- Guides the coil spring that presses a robot's driven wheel to the floor, and is the upper stop of the wheel's swing arm.
- Datum: the underside of a 3 mm steel deck. An M5 × 16 screw comes down through it on the guide's axis.
- The spring is 16 mm outside and 13.4 inside, and presses with about 30 N when 63 mm long.
- Its lower end sits in a 16.5 mm pocket in the aluminium arm. The pocket's floor is 66 mm below the datum when the arm is fully up.
- The arm swings down 9° about a pivot 92 mm away, so the spring leans a little.
- The robot normally rests on this stop. If all 40 kg land on one wheel, it takes 400 N.
- No grease, no clatter in a quiet hall. 240 a year.

The arm knocks on this piece at every floor joint and the spring rubs along it, both without grease. Acetal slides dry and is quieter than metal, and at this number it is simply turned from rod.

The length is set by the stop: 66 mm from the deck to the pocket's floor. A flange 22 mm across and 3 mm thick seats the spring's upper end, which leaves the 63 mm that it needs.

The stem is 11 mm in a 13.4 mm spring. That gives 1.2 mm all round, so the spring can lean as the arm swings. A 1 mm chamfer leads the tip into the spring and leaves a 9 mm face. There, 400 N / 64 mm² = 6 MPa, which acetal carries well.

An M5 thread 15 mm deep takes the 13 mm of screw that pass the deck.

The part in OpenSCAD (millimetres):

```openscad
// Spring guide.

$fn = 96;

PITCH = [[2.5, 0.45], [3, 0.5], [4, 0.7], [5, 0.8], [6, 1]];  // ISO 262, coarse
FRAME_DECK_Z = 157;
PIVOT_Z = 98;
SWING_TOP = -4;
SPRING_SEAT = 3;
SPRING_Z = PIVOT_Z + SWING_TOP - SPRING_SEAT;

GUIDE_D = 11;
GUIDE_FLANGE = 22;
GUIDE_L = FRAME_DECK_Z - SPRING_Z;  // its tip is the swing arm's upper stop, on which the robot stands

eps = 0.01;

// The solid of revolution of an outline of [diameter, z].
module turned(profile) {
    rotate_extrude()
        polygon([for (p = profile) [p[0] / 2, p[1]]]);
}

// Blind thread, drilled three pitches deeper.
module tap(m, depth) {
    pitch = lookup(m, PITCH);
    core = round(10 * (m - pitch)) / 10;
    floor = depth + 3 * pitch;
    turned([
        [0, eps],
        [m, eps],
        [m, -depth],
        [core, -depth],
        [core, -floor],
        [0, -floor - 0.3 * core]
    ]);
}

difference() {
    turned([
        [0, 0],
        [GUIDE_FLANGE, 0],
        [GUIDE_FLANGE, -SPRING_SEAT],
        [GUIDE_D, -SPRING_SEAT],
        [GUIDE_D, 1 - GUIDE_L],
        [GUIDE_D - 2, -GUIDE_L],
        [0, -GUIDE_L]
    ]);
    tap(5, 15);
}
```
